- Connection through a compressor's front panel for the customer's cooling-water hose.
- Datum: the panel's inner face. The panel is 2 mm steel with a 17 mm hole.
- Outside: the customer's union needs G3/8 male thread, at least 12 mm of it free.
- Inside: a 10 mm copper pipe on the same axis ends 12 mm behind the datum, and must be joined for good and watertight.
- It must stand the customer's spanner without twisting the pipe. The machine's cover is on then, and shuts in the panel's inner side.
- A second connection sits 38 mm away, centre to centre. Behind the panel, a partition runs beside the pair, 18.5 mm from the nearer one's axis.
- Water at up to 6 bar and 40 °C, 4 l/min.
- Two per machine, so 600 a year.

Brass resists the water, cuts quickly and brazes to copper. I turn the fitting from 22 mm hexagon bar, so the flats come with the stock.

The hexagon is 8 mm thick and bears on the panel's inner face. The thread runs 24 mm forward from there. Panel, lock washer and a 6 mm nut take 9 mm, which leaves 15 for the customer's union.

With the cover on, no second spanner reaches the hexagon, and the nut's grip alone wouldn't hold it: drawn to 30 N m, the nut clamps with 9 kN, and at a friction of 0.15 face and thread hold 13 + 10 = 23 N m, while 200 N on a 250 mm spanner gives 50. So I ask the panel's designer for a steel plate 72 x 36 x 5 mm, welded to the panel's inner face along its long edges, with two hexagon holes 38 mm apart and 22.2 mm across flats after painting, two flats of each level. It ends 1.5 mm short of the partition and locks both fittings, which are brazed to their pipes with two flats level too. At 50 N m each of a hexagon's six corners presses square on a flat of its hole, with a lever of 6.2 mm about the axis, and so bears on the plate with 50 / (6 x 0.0062) = 1,340 N, less than in a spanner that grips two flats. Until the panel has this plate, the fitting doesn't stand the customer's spanner.

Next to the shoulder the thread has a relief, 2.3 mm smaller in diameter, where the tool runs out. It lies mostly within panel and washer, and the nut still grips nearly 5 mm of thread. The wall there is 3.2 mm round the 8 mm bore, which matches the pipe's own. Soft from the braze, this neck may take a slight set at the spanner's 50 N m, but at 200 MPa it shears only at 2π/3 x (7.18³ - 4³) x 200 = 128,000 N mm, or 128 N m.

Behind the hexagon a 15 mm tail has a socket 10.1 mm wide and 10 deep. That leaves a gap of 0.05 mm all round, which draws the braze in.

The part in build123d (millimetres):

```python
"""Water fitting."""

import math
from build123d import *

PX, NX, PY, NY, UP, DOWN = (Vector(v) for v in ((1, 0, 0), (-1, 0, 0), (0, 1, 0), (0, -1, 0), (0, 0, 1), (0, 0, -1)))
ON = (Align.CENTER, Align.CENTER, Align.MIN)
G38, G38_PITCH = 16.66, 1.337  # ISO 228 G3/8
UNDERCUT, UNDERCUT_W = 2.3, 2  # a male thread's relief, off the diameter, and the width of its floor
RING_LAND, RING_RAMP = 1, 1.2  # the land at the shoulder, which centres the fitting in the panel's hole, and the ramp from it into the relief
THREAD_START = RING_LAND + RING_RAMP + UNDERCUT_W
LEAD_IN = 0.5  # chamfer at the socket's mouth and the tail's end
HIGH_TUBE = (10, 1, 25, 10)  # the water pipe: outside, wall, bend radius, socket depth
BRAZE_PLAY = 0.1
ADAPTER_HEX = 8  # the first 5 lie in the hexagon hole of the panel's plate, which locks the fitting
ADAPTER_L = 22
WATER_THREAD = 24
WATER_FITTING = (G38, G38_PITCH, WATER_THREAD, 22, HIGH_TUBE)


def at(point, way=UP):
    """A place whose z points along way; on a wall its y points up."""
    across = UP.cross(Vector(way))
    return Plane(point, across if across.length > 1e-6 else PX, way).location


def rod(d, length, place=Location(), mode=Mode.ADD):
    with Locations(place):
        Cylinder(d / 2, length, align=ON, mode=mode)


def bore(d, depth, point, way):
    rod(d, depth, at(point, way), Mode.SUBTRACT)


def lead_in(d, point, way):
    with Locations(at(point, way)):
        Cone(d / 2 + LEAD_IN, d / 2, LEAD_IN, align=ON, mode=Mode.SUBTRACT)


def socket(tube, point, way):
    bore(tube[0] + BRAZE_PLAY, tube[3], point, way)
    lead_in(tube[0] + BRAZE_PLAY, point, way)


def turned(*corners, mode=Mode.ADD):
    """A section given as diameter, height, revolved about z."""
    with BuildSketch(Plane.XZ, mode=Mode.PRIVATE) as section:
        Polygon(*[(d / 2, z) for d, z in corners], align=None)
    revolve(section.sketch, Axis.Z, mode=mode)


def hexagon(flats, z, height, mode=Mode.ADD):
    with BuildSketch(Plane.XY.offset(z), mode=Mode.PRIVATE) as outline:
        RegularPolygon(flats / 2, 6, major_radius=False)
    extrude(outline.sketch, height, mode=mode)


def clear_way(tube):
    """The drilling behind a tube's socket."""
    return tube[0] - 2


def male_thread(d, length):
    """From the tip over the undercut to the land before a shoulder at z = 0; a negative length points down."""
    way = math.copysign(1, length)
    return [(d - 2, length), (d, length - way), (d, THREAD_START * way), (d - UNDERCUT, THREAD_START * way), (d - UNDERCUT, (RING_LAND + RING_RAMP) * way), (d, RING_LAND * way), (d, 0)]


def hexagon_rim(flats, top, bottom):
    """What the lathe leaves of a hexagon bar: its corners are chamfered at 30 degrees."""
    face, over = flats - 0.5, 1.16 * flats
    drop = (over - face) / 2 * math.tan(math.radians(30))
    return [(face, top), (over, top - drop), (over, bottom + drop), (face, bottom)]


def adapter_tail(tube):
    d = tube[0] + 5
    return [(d, -ADAPTER_HEX), (d, LEAD_IN - ADAPTER_L), (d - 2 * LEAD_IN, -ADAPTER_L)]


size = WATER_FITTING

d, _, length, flats, tube = size
with BuildPart() as piece:
    turned((clear_way(tube), length), *male_thread(d, length), *hexagon_rim(flats, 0, -ADAPTER_HEX), *adapter_tail(tube), (clear_way(tube), -ADAPTER_L))
    hexagon(flats, -ADAPTER_L, ADAPTER_L + length, Mode.INTERSECT)
    socket(tube, (0, 0, -ADAPTER_L), UP)

result = piece.part
```
